Design the cooking plate of a pancake printer, 2,000 a year. Datum: centre of the cooking face, z = 0, y to the rear, mm.

The nozzle reaches x -83 to 88, y -114.5 to 122. Pictures need 150 x 170 flat; behind them the nozzle drops waste batter. The face runs at 160 to 180 °C. An 800 W tube, 6.5 thick, lies at z -15, hot from y -102 to 58, and must not touch; the plate should be hot within 10 minutes.

Screwed on from below (seat height):
- housing: M4 at x ±84, y -98 and 52 (z -22.5)
- heater bars: M3 at x ±59, y 14 (z -9.75)
- heater flange and earth: M4 at x ±27, y 85 and x 0, y 95 (z -18)
- two thermostats, 16 across, at x ±52, y 90: M2.5, 24 apart along x (z -14)
- probe: M3 at x 0, y 68.5 (z -7)

The housing's rim, 192 wide, y -120 to 115, sits underneath at z -9. The surrounding well is 210 x 256.

Many seats at different heights under one thin plate suggest a die casting. I choose aluminium A380, with the threads drilled and tapped afterwards.

The plate is 204 x 250 mm, which keeps its edge 3 mm inside the well's all round. The top is 3.5 mm thick. At about 0.6 kg it takes 0.6 × 960 × 140 = 81 kJ to heat, or 100 s at 800 W before losses. A skirt 2.5 mm thick and 15 mm deep stiffens the edge and laps over the housing's rim.

Waste batter goes into a trough 160 x 30 mm and 7 mm deep, centred at y 92. In front of it about 190 mm of the nozzle's reach stays flat. The tube's hot part ends short of the trough, so a band 1.5 mm thicker, from y 34 to 78, leads heat towards it and the thermostats.

The bosses taper by 2° for the die, with 1 mm fillets at most roots. PTFE covers the top and skirt; black paint underneath takes up the radiation. The paint stops at y 62, so that the seats for earth, probe and thermostats stay bare metal.

The model, in build123d:

```python
"""Griddle plate. Heights count from the table: the cooking face, z = 0 in the brief, lies at z = 79 here."""

import math
from build123d import *

UP = (0, 0, 1)
DOWN = (0, 0, -1)
RIGHT = (1, 0, 0)
REAR = (0, 1, 0)
SIDES = (-1, 1)
CORNERS = [(i, j) for i in SIDES for j in SIDES]
CAST_DRAFT = 2
PITCH = {2: 0.4, 2.5: 0.45, 3: 0.5, 4: 0.7, 8: 1.25}  # metric coarse threads
PLATE_W, PLATE_L, PLATE_R, PLATE_TOP, SKIRT_Z, PLATE_EDGE = 204, 250, 6, 79, 64, 2.5
TROUGH_W, TROUGH_L, TROUGH_Y, TROUGH_DEPTH, TROUGH_SLOPE = 160, 30, 92, 7, 25
PLATE_T, SKIRT_T = 3.5, 2.5
TROUGH_UNDER = PLATE_TOP - TROUGH_DEPTH - PLATE_T
BAND_W, BAND_FRONT, BAND_REAR, BAND_T, BAND_SLOPE = 152, 34, 78, 1.5, 45  # a thicker band that leads heat to the trough and the thermostats
PLATE_BOSSES, PLATE_BOSS_Z, CAST_BOSS_D = [(i * 84, y) for i in SIDES for y in (-98, 52)], 56.5, 7.5
HEATER_D = 6.5
HEATER_Z = 64
HEATER_XS = (14, 44, 74)
FLANGE_Y = 85
FLANGE_Z = 61
FLANGE_SCREW_X = 27
EARTH_Y = 95
BAR_X = sum(HEATER_XS[1:]) / 2
BAR_Y = 14
BAR_T = 1.5
BAR_GAP = 7
BAR_Z = HEATER_Z - HEATER_D / 2
DISC_X, DISC_Y, DISC_Z, THERMISTOR_Y, THERMISTOR_Z = 52, 90, 65, 68.5, 72  # all behind the heater's hot part
BIMETAL_THERMOSTAT_CERAMIC_PITCH = 24  # between the screws


def facing(x, y, z, way=UP):
    """The plane through a point that looks along way."""
    return Plane(origin=(x, y, z), x_dir=REAR if abs(way[0]) > 0.5 else RIGHT, z_dir=way)


def lean(height, draft):
    """How far a drafted wall leans over its height."""
    return height * math.tan(math.radians(draft))


def pad(plane, width, length, radius, height, draft=0, mode=Mode.ADD):
    """A rectangle with round corners, extruded from a plane with draft."""
    with BuildSketch(plane) as outline:
        RectangleRounded(width, length, radius) if radius else Rectangle(width, length)
    extrude(outline.sketch, amount=height, dir=plane.z_dir, taper=draft, mode=mode)


def post(plane, d, height, draft=0, mode=Mode.ADD):
    """A round boss on a plane, d across at its root."""
    low = (Align.CENTER, Align.CENTER, Align.MIN)
    with Locations(plane):
        Cone(d / 2, d / 2 - lean(height, draft), height, align=low, mode=mode) if draft else Cylinder(d / 2, height, align=low, mode=mode)


def bore(plane, d, depth):
    post(plane, d, depth, mode=Mode.SUBTRACT)


def tapped(plane, d, depth, drilled):
    """A blind thread at its major diameter, and the core hole beyond it."""
    bore(plane, d, depth)
    bore(plane, d - PITCH[d], drilled)


def plate_body(wall):
    """What lies further than wall inside the plate's skirt; the top is PLATE_T / SKIRT_T times as thick."""
    deep = wall * PLATE_T / SKIRT_T
    with BuildPart() as body:
        pad(facing(0, 0, SKIRT_Z), PLATE_W - 2 * wall, PLATE_L - 2 * wall, PLATE_R - wall, PLATE_TOP - deep - SKIRT_Z, CAST_DRAFT + wall / SKIRT_T)
        fillet(body.edges().group_by(Axis.Z)[-1], PLATE_EDGE - wall / 2)
        pad(facing(0, TROUGH_Y, PLATE_TOP, DOWN), TROUGH_W + 3 * wall, TROUGH_L + 3 * wall, 9 + 1.5 * wall, TROUGH_DEPTH + deep, TROUGH_SLOPE, Mode.SUBTRACT)
        fillet(body.edges().filter_by_position(Axis.Z, PLATE_TOP - TROUGH_DEPTH - deep - 0.01, PLATE_TOP - TROUGH_DEPTH - deep + 0.01).filter_by(
            lambda e: abs(e.center().X) < TROUGH_W / 2 + 5 and abs(e.center().Y - TROUGH_Y) < TROUGH_L / 2 + 5), 3 + wall)
    return body.part


def disc_screws():
    return [(i * DISC_X + j * BIMETAL_THERMOSTAT_CERAMIC_PITCH / 2, DISC_Y) for i, j in CORNERS]


def flange_screws():
    return [(side * FLANGE_SCREW_X, FLANGE_Y) for side in SIDES]


def plate_threads():
    """The blind threads under the plate: x, y, the height of the mouth, thread, its depth and the drill's."""
    return ([(x, y, PLATE_BOSS_Z, 4, 11, 18) for x, y in PLATE_BOSSES] + [(side * BAR_X, BAR_Y, BAR_Z + BAR_GAP + BAR_T, 3, 6.8, 7.6) for side in SIDES]
            + [(0, THERMISTOR_Y, THERMISTOR_Z, 3, 4, 5)] + [(x, y, FLANGE_Z, 4, 7.6, 8.7) for x, y in flange_screws() + [(0, EARTH_Y)]]
            + [(x, y, DISC_Z, 2.5, 4.8, 5.6) for x, y in disc_screws()])  # M2.5, whose heads clear the brackets' bends


def plate_casting():
    """The plate before its holes are drilled. The heater warms its blackened underside by radiation, which spreads the heat evenly, and nowhere touches it."""
    under = PLATE_TOP - PLATE_T
    with BuildPart() as plate:
        add(plate_body(0))
        add(plate_body(SKIRT_T), mode=Mode.SUBTRACT)
        pad(facing(0, (BAND_FRONT + BAND_REAR) / 2, under, DOWN), BAND_W, BAND_REAR - BAND_FRONT, 4, BAND_T, BAND_SLOPE)
        for x, y, z, _, _, _ in plate_threads():
            root = TROUGH_UNDER + 1 if y > TROUGH_Y - TROUGH_L / 2 else under
            post(facing(x, y, root, DOWN), CAST_BOSS_D + 2 * lean(root - z, CAST_DRAFT), root - z, CAST_DRAFT)
        for side in SIDES:  # the thermostats' seats
            post(facing(side * DISC_X, DISC_Y, TROUGH_UNDER + 1, DOWN), 19, TROUGH_UNDER + 1 - DISC_Z, CAST_DRAFT)
        ceiling = plate.faces().filter_by(Plane.XY).filter_by_position(Axis.Z, under - 0.01, under + 0.01)[0]
        fillet([edge for root in ceiling.inner_wires() for edge in root.edges()], 1)
        band = plate.faces().filter_by(Plane.XY).filter_by_position(Axis.Z, under - BAND_T - 0.01, under - BAND_T + 0.01)[0]
        fillet(band.edges(), 1)
    return plate.part


with BuildPart() as plate:
    add(plate_casting())
    for x, y, z, d, depth, drilled in plate_threads():
        tapped(facing(x, y, z), d, depth, drilled)

result = plate.part
```
